This is the frame and housing of a ceiling-hung picking robot; we build 200 a year. Datum: the robot's vertical axis at shoulder height.

- Three level shoulder axes, 120° apart, 222 mm out. Arms 50 mm wide swing 52° up and 115° down.
- Along each shoulder axis from the arm's middle plane: reducer seat at 68 mm, 100 mm pilot, eight M6 and an 8 mm dowel on radius 62. Its motor ends at 368 mm; the unit enters from the rear and needs a 160 mm passage. A heat shoe presses on an 80 mm radius under the motor, from 185 to 275 mm. An 80 x 100 x 10 mm shaft seal is pressed into the pilot's bore from the front, at 45 to 55 mm.
- Ceiling face 110 mm up, on a frame that is open over the lid and over the arms, which rise to 216 mm. M12 bolts 334 mm out, 243 ± 57 mm sideways, each 21 kN on a 13 x 30 x 6 mm washer that bears on 310 mm² beside a 14 mm slot; a 12 mm dowel midway.
- Lid: 296 mm, nine M6 on radius 137.
- Rear caps: 160 mm bore, sealed by an O-ring and held by an M6 set screw from above, 375 mm along the shoulder axis.
- Belly, 154 mm out: M16 x 1.5 for a breather, M16 x 1 for an air fitting and for the brake release button. Roof: a plugged M16 x 1.5 over each reducer's clamp screw, 168 mm along the shoulder axis and 15 mm outward of it.
- On the floor inside: a brake board on four M3 in a 76 mm square, six M4 for cable clips, two M6 for earth leads.
- To set an arm level, a 13 mm gauge pin goes through it into the pod's front, 77 mm outward of the shoulder axis and 25.5 mm above it.

Each drive reacts 420 N m. Together they shed 430 W into a 35 °C hall, with no cooling vents. Stay inside a 1,200 mm circle.

The part has to carry three drives, enclose them and cool them, so one aluminium casting does all three. A356 is sand-cast round a single core, with 10 mm walls and 1° of draft, and heat-treated to T6 for its threads.

Each drive gets a U-shaped pod beside its arm, bored from the rear. The front wall is 24 mm thick at the reducer's seat, enough for 15 mm of M6 thread in a blind hole. Under the motor the floor rises into a saddle, bored to 80 mm radius, so that the heat shoe meets machined metal.

The mounting ears are 34 mm thick at their milled lands. A bolt presses them with 21,000 / 310 = 68 MPa. Slots take up the frame's errors, and a dowel hole between them sets the place.

A 250 mm hatch in the roof gives access to the wiring. Lid screws go into bosses under the roof, because 10 mm of wall is too thin for a 12 mm blind thread.

The part in build123d (millimetres):

```python
"""Base."""

import functools
import math
from build123d import *

SHOULDER_R = 222
WALL = 10
DRAFT = 1
TOP, BELLY = 110, -55
POD_R, POD_FRONT, POD_REAR, POD_EDGE, POD_RIM = 92.5, 44, 382, 3, 3
EAR_OUT, EAR_UNDER, EAR_CORNER, EAR_ROOT = 350, 74, 12, 4
EAR_LAND_R, EAR_LAND = 318, 76  # milled under each ear from that radius out, so that the whole washer lies flat
EAR_HOLE_R, EAR_MIDDLE, EAR_PITCH, EAR_SLOT, EAR_DOWEL_D, EAR_SINK_D = 334, 243, 114, (32, 14), 12, 22
BAY_R, BAY_LEAN, BAY_CORNER = 142, 10, 20  # the wall behind each arm
BAY_BEND, BAY_FLARE, BAY_BEND_R = 70, 20.5, 200
BELLY_EDGE, BELLY_BLEND, ROOM_FILLET, REAR_FILLET = 6, 6, 6, 2.2
DOME_R, DOME_SAG = 132, 8
PORT_R, PORT_ANGLE, PORT_D, PORT_SEAT_D, PORT_SEAT_DEEP = 154, 35, 16, 34, 5
PORT_BOSS_D = 38
PORT_BOSS_H = 18
FRONT_WALL_IN, REAR_WALL_IN = 62, 360
SEAT, SEAT_D, SEAL_BORE = 68, 146, 100  # the reducer's seat and pilot bore
SADDLE, SADDLE_ANGLE, SADDLE_RAMP = (135, 277), 80, 20  # bored in the pod's floor; takes the motor's heat from the shoe
PIN_HOLE_DEEP = 10  # of the blind holes for the reducer's dowel and the mastering pin
SEAL_LEAD_END, SEAL_LEAD_ANGLE = 47, 14  # the taper that guides the lip seal in from the front
CAP_BORE, LEAD_IN = 160, 1
CAP_MOUTH_D, CAP_MOUTH_END, CAP_LEAD_ANGLE = 163, 371, 30  # lets the O-ring pass the set screw's hole untouched
CAP_SCREW_AT, CAP_SCREW_THREAD_TOP = 375, 95  # outside the O-ring
HATCH_D = 250
LID_SCREW_R, LID_SCREWS, LID_BOSS_D, LID_BOSS_UNDER = 137, 9, 20, 90
FLOOR_BOSS_D, FLOOR_BOSS_TOP = 14, -39
BOARD_PITCH = 76
POWER_CLIP, ENCODER_CLIP = (105, -40), (105, -80)  # radius and angle of each leg's clip screws
EARTH_BOSS_R, EARTH_BOSS_ANGLES = 85, (10, 250)  # for the straps from lid and connector plate
PITCH = {3: 0.5, 4: 0.7, 5: 0.8, 6: 1, 8: 1.25}
TAP_DRILL = {3: 2.5, 4: 3.3, 5: 4.2, 6: 5, 8: 6.8}
RUN_OUT = 3  # pitches
DRILL_POINT, JIG_POINT = 140, 118  # carbide drills on the machines, HSS ones in the jigs
CLEARANCE = {3: 3.4, 4: 4.5, 5: 5.5, 6: 6.6, 8: 9}
SEAT_THREAD, LID_THREAD, FLOOR_THREAD, EARTH_THREAD = 15, 12, 9, 13
CASE_SCREW_R, CASE_SCREWS, CASE_DOWEL_D = 62, 8, 8
SEAT_DOWEL_HOLE_D = CASE_DOWEL_D + 0.2  # so that pilot and dowel go into the pod's seat together by hand
CLAMP_AT = 168
CLAMP_SCREW_OFF = 15
WEB_HOLE_D, MASTER_HOLE = 13, 1  # these are holes in the upper arm, listed to place the pod's pin hole; the second of the arm's top row is reamed: a 13 mm gauge pin through it and into the pod sets the arm level
WEB_ROWS = (((52, 77, 103, 130, 163), 24, 3.5), ((65, 92, 119, 146, 183), 9, 8.5), ((53, 80, 107, 133, 165), -13, 14.5))  # places, first height, slope
TIP_HOLES = [(219, 21), (237, 12)]
LOW, HIGH = (Align.CENTER, Align.CENTER, Align.MIN), (Align.CENTER, Align.CENTER, Align.MAX)
DRIVE = Plane(origin=(SHOULDER_R, 0, 0), x_dir=(1, 0, 0), z_dir=(0, -1, 0))
THIRDS = (0, 120, 240)
FLIP = Rot(180, 0, 0)


def tan(degrees):
    return math.tan(math.radians(degrees))


def polar(radius, degrees):
    return radius * math.cos(math.radians(degrees)), radius * math.sin(math.radians(degrees))


def circle_of(radius, count, start=0):
    return [polar(radius, start + 360 * k / count) for k in range(count)]


def in_each_leg(radius, angle):
    return circle_of(radius, 3, angle)


def half_section(*points):
    """A closed outline of (radius, z) points for a revolve; a third number is the radius of an arc that ends there."""
    with BuildSketch(Plane.XZ) as sketch:
        with BuildLine():
            for a, b in zip(points, (*points[1:], points[0])):
                RadiusArc(a[:2], b[:2], b[2]) if len(b) > 2 else Line(a[:2], b[:2])
        make_face()
    return sketch.sketch


def drilled(d, depth, angle=DRILL_POINT):
    """Half section of a blind hole that runs down from z = 0 and ends in the drill's point."""
    return half_section((0, 0), (d / 2, 0), (d / 2, -depth), (0, -depth - d / 2 / tan(angle / 2)))


@functools.cache
def tapped_hole(d, thread):
    """A blind tapped hole that runs down from z = 0."""
    with BuildPart() as hole:
        revolve(drilled(TAP_DRILL[d], thread + RUN_OUT * PITCH[d]), Axis.Z)
        Cylinder(d / 2, thread, align=HIGH)
    return hole.part


CASE_HOLES = circle_of(CASE_SCREW_R, CASE_SCREWS, 180 / CASE_SCREWS)
CASE_DOWEL = (CASE_SCREW_R, 0)
WEB_HOLES = [(x, first + (x - xs[0]) * tan(slope)) for xs, first, slope in WEB_ROWS for x in xs] + TIP_HOLES
MASTER_PIN = WEB_HOLES[MASTER_HOLE]  # its hole in the pod's front face
LID_HOLES = circle_of(LID_SCREW_R, LID_SCREWS)
BOARD_HOLES = [(i * BOARD_PITCH / 2, j * BOARD_PITCH / 2) for i, j in ((1, 1), (-1, 1), (-1, -1), (1, -1))]
CLIP_HOLES = in_each_leg(*POWER_CLIP) + in_each_leg(*ENCODER_CLIP)
EARTH_HOLES = [polar(EARTH_BOSS_R, angle) for angle in EARTH_BOSS_ANGLES]
PORTS = VENT_PORT, AIR_PORT, BUTTON_PORT = in_each_leg(PORT_R, PORT_ANGLE)
KEY_PORTS = [tuple(Vector(SHOULDER_R + CLAMP_SCREW_OFF, -CLAMP_AT).rotate(Axis.Z, turn))[:2] for turn in THIRDS]  # in the roofs, over the clamp screws
SEAL_MOUTH = POD_FRONT - 2
SEAL_MOUTH_D = SEAL_BORE + 2 * (SEAL_LEAD_END - SEAL_MOUTH) * tan(SEAL_LEAD_ANGLE)
EAR_HOLES = [(EAR_HOLE_R, -EAR_MIDDLE + side * EAR_PITCH / 2) for side in (1, -1)]


def pod_section(radius, top, ear=False):
    """The pod's U, with draft on its sides, in the drive's frame."""
    x, y = polar(radius, -DRAFT)
    side = lambda height: x + (height - y) * tan(DRAFT)
    tip = EAR_OUT - SHOULDER_R
    outer = [(side(EAR_UNDER), EAR_UNDER), (tip, EAR_UNDER), (tip + (top - EAR_UNDER) * tan(DRAFT), top)] if ear else [(side(top), top)]
    with BuildSketch() as sketch:
        with BuildLine():
            Polyline((x, y), *outer, (-side(top), top), (-x, y))
            ThreePointArc((-x, y), (0, -radius), (x, y))
        make_face()
        if ear:
            fillet(sketch.vertices().sort_by_distance((side(EAR_UNDER), EAR_UNDER, 0))[0], EAR_ROOT)
    return sketch.sketch


@functools.cache
def bay(wall=0, front=POD_FRONT):
    """The open bay that an arm swings in: the pod's front face, the leaning wall behind the hub and its flare."""
    low, high, far = -POD_R - WALL, TOP + 3 * WALL, 2 * EAR_OUT
    lean = Vector(tan(BAY_LEAN), tan(DRAFT), 1)
    r, t = BAY_R - wall + (low - BELLY) * lean.X, -front + low * lean.Y
    bend = BAY_BEND + wall * tan(BAY_FLARE / 2)
    with BuildPart() as cut:
        with BuildSketch(Plane.XY.offset(low)):
            Polygon((r, t), (far, t), (far, far), (r + (far - bend) * tan(BAY_FLARE), far), (r, bend), align=None)
        extrude(amount=(high - low) * lean.length, dir=lean.normalized())
        upright = cut.edges().filter_by(lambda e: abs((e % 0).Z) > 0.9).sort_by_distance((0, 0, 0))
        fillet(upright[0], BAY_CORNER + wall)
        fillet(cut.edges().sort_by_distance((BAY_R - wall, bend, BELLY))[0], BAY_BEND_R + wall)
    return cut.part


def web(low, high, wall, front, rear):
    """The three-pointed middle of the base, which ends inside the pods."""
    inside = SHOULDER_R - POD_R / 4
    with BuildPart() as middle:
        with BuildSketch(Plane.XY.offset(low)):
            Circle(POD_REAR + POD_R)
            for turn in THIRDS:
                with Locations(Rot(0, 0, turn)):
                    with Locations((inside, -front + WALL)):
                        Rectangle(POD_REAR, 2 * POD_REAR, align=(Align.MIN, Align.MAX), mode=Mode.SUBTRACT)
                    with Locations((0, -rear)):
                        Rectangle(POD_REAR, POD_REAR, align=(Align.MIN, Align.MAX), mode=Mode.SUBTRACT)
        extrude(amount=high - low)
        with PolarLocations(0, 3):
            add(bay(wall, front), mode=Mode.SUBTRACT)
    return middle.part.solids().sort_by(SortBy.VOLUME)[-1]


def dome(z, r=DOME_R):
    """Half section of the belly's dome, hanging from height z."""
    return half_section((0, z + 1), (r, z + 1), (r, z), (0, z - DOME_SAG, (r**2 + DOME_SAG**2) / (2 * DOME_SAG)))


def on_a_bay(edge, *sizes):
    return any(bay(*sizes).distance_to((edge @ 0.5).rotate(Axis.Z, turn)) < 0.01 for turn in THIRDS)


@functools.cache
def base_skin(top=TOP):
    """The outside of the base as one solid."""
    inner_side, halfway = SHOULDER_R - POD_R, POD_REAR / 2
    with BuildPart() as middle:
        add(web(BELLY, top, 0, POD_FRONT, POD_REAR - POD_EDGE))
        fillet(middle.faces().sort_by(Axis.Z)[0].edges().filter_by(on_a_bay), BELLY_EDGE)
    with BuildPart() as pod:
        extrude(DRIVE * pod_section(POD_R, top, ear=True), POD_REAR, dir=DRIVE.z_dir)
        barrel = pod.part
        add(middle.part)
        split(bisect_by=Plane.XZ.offset(halfway))
        seam = [e for e in pod.edges() if barrel.distance_to(e @ 0.5) < 0.01 and middle.part.distance_to(e @ 0.5) < 0.01]
        fillet([e for e in seam if e.center().X < BAY_R + WALL and e.center().Y < -halfway - 1 and e.center().Z < top - 1], BELLY_BLEND)
        split(bisect_by=Plane.YZ.offset(inner_side - WALL))
        extrude(pod.faces().sort_by(Axis.Y)[-1], halfway - POD_FRONT + POD_EDGE)
        with Locations((BAY_R + 2, 0, 0)):  # the belly's rounded edge shows beside the front face
            Box(POD_R, halfway, POD_REAR, align=(Align.MAX, Align.CENTER, Align.CENTER), mode=Mode.SUBTRACT)
        add(bay(), mode=Mode.SUBTRACT)
        fillet(pod.edges().filter_by(lambda e: abs((e % 0).Z) > 0.9 and e.center().X > EAR_OUT - 1), EAR_CORNER)
    with BuildPart() as skin:
        add(middle.part)
        with PolarLocations(0, 3):
            add(pod.part)
        revolve(dome(BELLY), Axis.Z)
        rims = [skin.edges().sort_by_distance(Vector(SHOULDER_R, -POD_FRONT, -POD_R).rotate(Axis.Z, turn))[0] for turn in THIRDS]
        fillet(rims, POD_RIM)  # round each pod's front face and on along its ear
    return skin.part


@functools.cache
def base_room(stock=0):
    """The hollow inside the base, less its bosses; stock is left on the reducers' seats and the saddles."""
    ceiling, floor = TOP - WALL, BELLY + WALL
    bore, root = CAP_BORE / 2, POD_R - WALL / 2
    ramp = lambda r: [(r, SADDLE[0] - (r - bore) / tan(SADDLE_RAMP)), (r, SADDLE[1] + (r - bore) / tan(SADDLE_RAMP))]
    with BuildPart() as saddle:
        revolve(Rot(0, 0, -90 - SADDLE_ANGLE / 2) * half_section(*ramp(root), *ramp(bore - stock)[::-1]), Axis.Z, SADDLE_ANGLE)
    with BuildPart() as pod:
        extrude(DRIVE.offset(FRONT_WALL_IN) * pod_section(POD_R - WALL, ceiling), REAR_WALL_IN - FRONT_WALL_IN, dir=DRIVE.z_dir)
        fillet(pod.edges().filter_by(lambda e: e.center().Y > 1 - REAR_WALL_IN and (e.center().Z > ceiling - 1 or e.center().Y > -SEAT)), ROOM_FILLET)
        fillet(pod.faces().sort_by(Axis.Y)[0].edges(), REAR_FILLET)
    with BuildPart() as room:
        add(web(floor, ceiling, WALL, FRONT_WALL_IN + ROOM_FILLET, REAR_WALL_IN - ROOM_FILLET))
        fillet(room.edges().filter_by(lambda e: abs((e % 0).Z) < 0.1 and on_a_bay(e, WALL, FRONT_WALL_IN + ROOM_FILLET)), ROOM_FILLET)
        with PolarLocations(0, 3):
            add(pod.part)
        revolve(dome(floor, DOME_R - WALL), Axis.Z)
        with PolarLocations(0, 3):
            add([DRIVE.offset(POD_FRONT + WALL) * Solid.make_cylinder(SEAT_D / 2, SEAT + stock - POD_FRONT - WALL), DRIVE * saddle.part], mode=Mode.SUBTRACT)
        for places, d, z0, z1 in (
            (LID_HOLES, LID_BOSS_D, LID_BOSS_UNDER, ceiling + 1),
            (PORTS, PORT_BOSS_D, BELLY, BELLY + PORT_BOSS_H),
            (KEY_PORTS, PORT_BOSS_D, TOP - PORT_BOSS_H, TOP),
            ([*BOARD_HOLES, *CLIP_HOLES, *EARTH_HOLES], FLOOR_BOSS_D, BELLY, FLOOR_BOSS_TOP + stock / 2),
        ):
            with Locations(*[(x, y, z0) for x, y in places]):
                Cylinder(d / 2, z1 - z0, align=LOW, mode=Mode.SUBTRACT)
    return room.part


def ear_slots():
    with BuildSketch() as sketch:
        with Locations(*EAR_HOLES):
            SlotOverall(*EAR_SLOT, rotation=90)
    return sketch.sketch


with BuildPart() as slots:
    extrude(Plane.XY.offset(EAR_LAND) * ear_slots(), TOP - EAR_LAND)
with BuildPart() as machined:  # what is cut away at one pod
    revolve(half_section((0, SEAL_MOUTH), (SEAL_MOUTH_D / 2, SEAL_MOUTH), (SEAL_BORE / 2, SEAL_LEAD_END), (SEAL_BORE / 2, SEAT - LEAD_IN), (SEAL_BORE / 2 + LEAD_IN, SEAT), (SEAT_D / 2, SEAT),
                         (SEAT_D / 2, REAR_WALL_IN - 1), (CAP_BORE / 2, REAR_WALL_IN - 1), (CAP_BORE / 2, CAP_MOUTH_END - LEAD_IN / tan(CAP_LEAD_ANGLE)),
                         (CAP_BORE / 2 + LEAD_IN, CAP_MOUTH_END), (CAP_MOUTH_D / 2, CAP_MOUTH_END), (CAP_MOUTH_D / 2, POD_REAR), (0, POD_REAR)), Axis.Z)
    with Locations(Plane.XY.offset(SEAT)), Locations(*CASE_HOLES):
        add(tapped_hole(6, SEAT_THREAD))
    revolve(Pos(*CASE_DOWEL, SEAT) * drilled(SEAT_DOWEL_HOLE_D, PIN_HOLE_DEEP, JIG_POINT), Axis((*CASE_DOWEL, 0), (0, 0, 1)))
    revolve(Pos(*MASTER_PIN, POD_FRONT - 1) * FLIP * drilled(WEB_HOLE_D, PIN_HOLE_DEEP + 1, JIG_POINT), Axis((*MASTER_PIN, 0), (0, 0, 1)))
    with Locations(Location((0, TOP, CAP_SCREW_AT), (-90, 0, 0))):
        Cylinder(CLEARANCE[6] / 2, TOP - CAP_SCREW_THREAD_TOP, align=HIGH)
        Cylinder(3, TOP - SEAT_D / 2, align=HIGH)
with BuildPart() as base:
    add(base_skin())
    add(base_room(), mode=Mode.SUBTRACT)
    with Locations((0, 0, TOP)):
        Cylinder(HATCH_D / 2, WALL + 1, align=HIGH, mode=Mode.SUBTRACT)
    with PolarLocations(0, 3):
        add(DRIVE * machined.part, mode=Mode.SUBTRACT)
        with Locations((EAR_LAND_R, 0, EAR_LAND)):
            Box(POD_R / 2, POD_REAR + WALL, WALL, align=(Align.MIN, Align.MAX, Align.MAX), mode=Mode.SUBTRACT)
        add(slots.part, mode=Mode.SUBTRACT)
        with Locations(Pos(EAR_HOLE_R, -EAR_MIDDLE, EAR_LAND) * FLIP):
            CounterSinkHole(EAR_DOWEL_D / 2, EAR_SINK_D / 2, TOP - EAR_LAND, 90)
    with Locations(*[Pos(x, y, BELLY) * FLIP for x, y in PORTS], *[Pos(x, y, TOP) for x, y in KEY_PORTS]):
        Cylinder(PORT_D / 2, PORT_BOSS_H, align=HIGH, mode=Mode.SUBTRACT)
        Cylinder(PORT_SEAT_D / 2, 2 * PORT_SEAT_DEEP, mode=Mode.SUBTRACT)
    for places, z, d, thread in ((LID_HOLES, TOP, 6, LID_THREAD), (BOARD_HOLES, FLOOR_BOSS_TOP, 3, FLOOR_THREAD), (CLIP_HOLES, FLOOR_BOSS_TOP, 4, FLOOR_THREAD), (EARTH_HOLES, FLOOR_BOSS_TOP, 6, EARTH_THREAD)):
        with Locations(*[(x, y, z) for x, y in places]):
            add(tapped_hole(d, thread), mode=Mode.SUBTRACT)

result = base.part
```
